Design the upper half of a folding arm for a four-rotor toy. The lower half will follow your outline and your joint.

Datum: the hinge axis at the parting plane, x outward, z up. The rotor's axis is at (54.5, -4). A 7 × 20 mm motor, which sheds 0.6 W, lies along x at y -4, z 0, with its front face at x 47 and a 3.5 mm pinion ahead. Round the rotor's axis a 9.9 mm gear reaches z 2.75. Above it goes a bush, 3 mm across and 2 long, with a 4 × 0.4 flange whose running face is at z 2.8. The rotor's hub turns from z 5.4 upward.

The body covers the open arm to 10 mm from the hinge at its front edge and to 7 mm on the motor's line, with a ceiling at z 3.5 and a 4.15 mm socket in it. Two 0.6 mm motor leads must reach the body through that socket. Open, the arm points 31° forward of the line straight across the body; it folds back by 118°, and the ends of the body's opening stop it both ways. A spring finger of the body's shell, 4.2 mm inboard of the hinge, clicks on bumps of the lower half.

A hand may press 10 N down at the rotor. 200,000 a year.

Splitting the arm at the motor's axis lets this half come out of a straight-pull mould, in ABS with walls of 1 to 1.1 mm.

Under the body's ceiling the root is only 3.4 mm high. Past a slanted step the beam rises to 4.7 mm, 9.3 mm wide. A 4 mm post turns in the socket; its 2.2 mm bore takes the leads, with both mouths chamfered so that they pass no sharp edge.

Three saddles of 6.91 mm grip the 7 mm can, and ribs behind it leave 0.3 mm. Six vents lie in and beside the gaps between saddles, with a window over the motor's front, to let heat out.

The gear's dome holds the bush between six crush ribs, so the bore needs no fine tolerance. The dome ends at z 5.2, under the hub.

Four screws come from below: three in ears round the dome and one 10.4 mm from the hinge. That last one ties the halves into a closed box where 10 N bends them most.

The part in CadQuery (millimetres):

```python
"""Front left arm."""

import math
import cadquery as cq

WALL = 1
DRAFT = 2
RIB_DRAFT = 0.5
GAP = 0.1  # round a piece that is set into another
LEAD_IN = 0.3
SCREW_L = 4
PILOT_D = 0.95
BOSS_D = 2.8
TIP_ROOM = 0.5  # beyond the screw's tip

LENGTH = 54.5  # from pivot to rotor
SPREAD = 31  # of an open arm from the line straight across the body
ARM_W, ARM_TOP_W, ARM_H, ARM_WALL = 9.3, 5.5, 4.7, 1.1
ARM_OFFSET = 4  # of the centre line from the pivot
ROOT_H, ROOT_R, ROOT_NECK = 3.4, 4.2, 8
HEEL = 2.1  # from the pivot to the root's inboard face
STEP_OUTER, STEP_INNER, STEP_RUN = 10.6, 15.1, 0.8
ROOT_SCREW, ROOT_DOME_D = 10.4, 2.4
SPIGOT_D, SPIGOT_H = 2.2, 0.4
POST_D, POST_H, POST_BORE = 4, 1.4, 2.2
WINDOW_AT, WINDOW_L, WINDOW_W = 9.6, 2.8, 6.8  # from the rotor
VENT_AT, VENT_PITCH, VENT_COUNT, VENT_L, VENT_W, VENT_SIDE = 16.5, 3.5, 3, 1.4, 1.8, 2.5
POD_R, POD_RIM_H, POD_H, POD_NECK_R = 6.75, 3.5, 5.2, 2.7
EAR_D, EAR_H = 3.6, 3.8
EARS = ((-6, 4.8), (-6, -4.8), (7.4, 0))  # from the rotor
EAR_PAD = 1.5
PINION_WAY, RIB_T = 4.6, 1.15
MOTOR_D = 7
MOTOR_L = 20
MOTOR_AT = 7.5  # front face from the rotor
MOTOR_END_PLAY = 0.3
SADDLES = (VENT_AT - VENT_PITCH / 2, VENT_AT + VENT_PITCH / 2, MOTOR_AT + MOTOR_L - 2.5)  # from the rotor
SQUEEZE = 0.09
CRUSH_RIBS, CRUSH_RIB_R, CRUSH = 6, 0.25, 0.06  # in the bushes' seats
CROWN_BACK = 2.65
CROWN_HUB_TOP = 2.75
BUSH_D = 3
BUSH_FLANGE_T = 0.4
FLOAT_UP = 0.05
UPPER_BUSH = CROWN_HUB_TOP + FLOAT_UP


def tan(degrees):
    return math.tan(math.radians(degrees))


def cos(degrees):
    return math.cos(math.radians(degrees))


def turned(radius, degrees):
    return radius * cos(degrees), radius * math.sin(math.radians(degrees))


def symmetric(half):
    """A closed outline from its +x half."""
    return [*half, *((-x, y) for x, y in reversed(half))]


def prism(x0, x1, y0, y1, start, end, angle=RIB_DRAFT):
    """A block drawn up or down from the height start, narrowing by the draft."""
    plane = cq.Plane(((x0 + x1) / 2, (y0 + y1) / 2, start), (1, 0, 0), (0, 0, end - start))
    return cq.Workplane(plane).rect(x1 - x0, y1 - y0).extrude(abs(end - start), taper=angle)


def peg(x, y, d, start, end, angle=RIB_DRAFT):
    """A round boss or core pin of diameter d at the height start, narrowing toward end."""
    height = abs(end - start)
    return cq.Solid.makeCone(
        d / 2, d / 2 - height * tan(angle), height, cq.Vector(x, y, start), cq.Vector(0, 0, end - start)
    )


def revolved(profile, x=0, y=0):
    """A body of revolution from (radius, height) points."""
    return cq.Workplane("XZ").polyline(profile).close().revolve(360, (0, 0, 0), (0, 1, 0)).translate((x, y, 0))


def mouth(d, z, way):
    """The lead-in of a bore that starts at the height z and runs up (1) or down (-1)."""
    return peg(0, 0, d + 2 * LEAD_IN, z, z + way * (LEAD_IN + GAP), 45)


ARM_INNER, ARM_OUTER = ARM_OFFSET - ARM_W / 2, ARM_OFFSET + ARM_W / 2
NECK = (ROOT_NECK, ARM_INNER)
RAMP_START = math.degrees(math.atan2(ARM_INNER, ROOT_NECK) - math.acos(ROOT_R / math.hypot(*NECK)))  # round the pivot
ROUND_START = 74  # the other end of the root's round, buried in the beam
PILOT_DEPTH = SCREW_L - EAR_PAD + TIP_ROOM
POD_RIM_R = POD_R - POD_RIM_H * tan(DRAFT)
POD_SEAT = UPPER_BUSH + BUSH_FLANGE_T
POD = ((0, 0), (POD_R, 0), (POD_RIM_R, POD_RIM_H), (POD_RIM_R - 0.5, POD_RIM_H + 0.5), (POD_NECK_R + 0.3, POD_H - 0.3), (POD_NECK_R, POD_H), (0, POD_H))
POD_ROOM = ((0, 0), (POD_R - WALL, 0), (POD_R - WALL - 0.05, CROWN_BACK + 0.4), (POD_NECK_R, POD_H - 1.3), (POD_NECK_R - 0.3, POD_SEAT), (0, POD_SEAT))
EAR_PLACES = [(LENGTH + x, ARM_OFFSET + y) for x, y in EARS]
ARM_SCREW_PLACES = [*EAR_PLACES, (ROOT_SCREW, ARM_OFFSET)]


def arm_root(tip, depth):
    """The lower part of the arm with its round root, depth under the skin."""
    height = ROOT_H - depth
    inner, outer = ARM_INNER + depth, ARM_OUTER - depth

    def heel(y):
        return y * tan(SPREAD) - (HEEL - depth) / cos(SPREAD)

    straight = (
        cq.Workplane("XY")
        .polyline([(heel(inner), inner), (tip - depth, inner), (tip - depth, outer), (heel(outer), outer)])
        .close()
        .extrude(height, taper=DRAFT)
    )
    # the round about the pivot runs out into the ramp
    r = ROOT_R - depth
    corner = turned(r / cos((ROUND_START - RAMP_START) / 2), (ROUND_START + RAMP_START) / 2)
    root = (
        cq.Workplane("XY")
        .moveTo(*turned(r, ROUND_START))
        .threePointArc((-r, 0), turned(r, RAMP_START))
        .lineTo(*corner)
        .close()
        .extrude(height, taper=DRAFT)
    )
    return straight.union(root)


def arm_ridge(tip, depth):
    """The bevelled back of the arm, from the slanted step to tip, depth under the skin."""
    foot = ROOT_H - depth
    knee = ROOT_H - 0.4 * depth

    def half(z):
        return ARM_W / 2 - depth - z * tan(DRAFT)

    section = [(half(foot), foot), *([(half(knee), knee)] if depth else []), (ARM_TOP_W / 2 - 0.4 * depth, ARM_H - depth)]
    along = cq.Vector(STEP_INNER - STEP_OUTER, -ARM_W, 0).normalized()
    facing = along.cross(cq.Vector(0, 0, -1)) * (ARM_H - ROOT_H) - cq.Vector(0, 0, STEP_RUN)
    beyond_step = (
        cq.Workplane(cq.Plane((STEP_OUTER, ARM_OUTER, ROOT_H), along, facing))
        .workplane(offset=depth)
        .rect(200, 200)
        .extrude(100)
    )
    return (
        cq.Workplane("YZ", origin=(0, ARM_OFFSET, 0))
        .polyline(symmetric(section))
        .close()
        .extrude(tip)
        .intersect(beyond_step)
    )


def arm_beam(depth=0):
    """Root and beam of one half, above the seam; with a depth, the room inside as far as the motor's front face."""
    tip = LENGTH - (MOTOR_AT - GAP / 2 - depth if depth else POD_NECK_R)
    return arm_root(tip, depth).union(arm_ridge(tip - depth - ROOT_H * tan(DRAFT), depth))


def arm_room():
    """The room inside, less the motor's saddles and stops and the root's screw boss."""
    motor_rear = LENGTH - MOTOR_AT - MOTOR_L - MOTOR_END_PLAY
    room = arm_beam(ARM_WALL)
    for at in SADDLES:
        x = LENGTH - at
        room = room.cut(prism(x - RIB_T / 2, x + RIB_T / 2, ARM_OFFSET - ARM_W, ARM_OFFSET + ARM_W, ARM_H, 0))
    room = room.union(
        cq.Workplane("YZ", origin=(motor_rear + 1, ARM_OFFSET, 0))
        .circle((MOTOR_D - SQUEEZE) / 2)
        .extrude(MOTOR_L - 2)
    )
    for side in (1, -1):  # the motor's rear stops
        edges = sorted(ARM_OFFSET + side * y for y in (PINION_WAY / 2, ARM_W))
        room = room.cut(prism(motor_rear - RIB_T, motor_rear, *edges, ARM_H, 0))
    pinion_way = prism(
        LENGTH - MOTOR_AT - 1, LENGTH - POD_NECK_R - 1,
        ARM_OFFSET - PINION_WAY / 2, ARM_OFFSET + PINION_WAY / 2,
        0, ARM_H - ARM_WALL, DRAFT,
    )
    return (
        room.cut(cq.Workplane(obj=peg(ROOT_SCREW, ARM_OFFSET, BOSS_D, ROOT_H + WALL, 0)))
        .union(pinion_way)
        .union(revolved(POD_ROOM, LENGTH, ARM_OFFSET))
    )


def arm_half():
    """Walls, ears, motor saddles and the hollow pivot post, drawn above the seam."""
    half = arm_beam().union(revolved(POD, LENGTH, ARM_OFFSET))
    ear = cq.Workplane(obj=peg(0, 0, EAR_D, 0, EAR_H, DRAFT)).faces(">Z").edges().fillet(0.3)
    for x, y in EAR_PLACES:
        half = half.union(ear.translate((x, y, 0)))
    post = (
        cq.Workplane("XY", origin=(0, 0, ROOT_H))
        .circle(POST_D / 2)
        .extrude(POST_H)
        .faces(">Z")
        .edges()
        .chamfer(LEAD_IN)
    )
    bore = cq.Workplane("XY").circle(POST_BORE / 2).extrude(ROOT_H + POST_H + 1)
    return half.union(post).cut(arm_room()).cut(bore)


def bush_seat(depth):
    """A clear bore whose crush ribs grip the bush."""
    seat = cq.Workplane("XY", origin=(LENGTH, ARM_OFFSET, 0))
    ribs = (
        seat.polarArray((BUSH_D - CRUSH) / 2 + CRUSH_RIB_R, 0, 360, CRUSH_RIBS)
        .circle(CRUSH_RIB_R)
        .extrude(depth, combine=False)
    )
    bore = cq.Workplane("XY", origin=(LENGTH, ARM_OFFSET, 0)).circle((BUSH_D + GAP) / 2).extrude(depth)
    return bore.cut(ribs)


def root_dome():
    rise = EAR_H - ROOT_H
    r = ((ROOT_DOME_D / 2) ** 2 + rise**2) / (2 * rise)
    halfway = math.asin(ROOT_DOME_D / 2 / r) / 2
    return (
        cq.Workplane("XZ")
        .moveTo(0, EAR_H)
        .threePointArc((r * math.sin(halfway), EAR_H - r + r * math.cos(halfway)), (ROOT_DOME_D / 2, ROOT_H))
        .lineTo(0, ROOT_H)
        .close()
        .revolve(360, (0, 0, 0), (0, 1, 0))
        .translate((ROOT_SCREW, ARM_OFFSET, 0))
    )


def vented_arm():
    arm = arm_half()
    for lead in (mouth(POST_BORE, ROOT_H - ARM_WALL, 1), mouth(POST_BORE, ROOT_H + POST_H, -1)):
        arm = arm.cut(cq.Workplane(obj=lead))  # the leads pass no sharp edge
    spigot = cq.Workplane("XY", origin=(ROOT_SCREW, ARM_OFFSET, -SPIGOT_H)).circle(SPIGOT_D / 2).extrude(SPIGOT_H)
    pilots = cq.Workplane("XY").pushPoints(ARM_SCREW_PLACES).circle(PILOT_D / 2).extrude(PILOT_DEPTH, both=True)
    window = (
        cq.Workplane("XY", origin=(LENGTH - WINDOW_AT, ARM_OFFSET, ARM_H / 2))
        .rect(WINDOW_L, WINDOW_W)
        .extrude(ARM_H / 2)
        .edges("|Z")
        .fillet(0.3)
    )
    vents = (
        cq.Workplane("XY", origin=(LENGTH - VENT_AT, ARM_OFFSET, ARM_H / 2))
        .rarray(VENT_PITCH, 2 * VENT_SIDE, VENT_COUNT, 2)
        .rect(VENT_L, VENT_W)
        .extrude(ARM_H / 2)
        .edges("|Z")
        .fillet(0.3)
    )
    return arm.union(root_dome()).union(spigot).cut(pilots).cut(bush_seat(POD_H)).cut(window).cut(vents)


result = vented_arm().mirror("XZ")
```
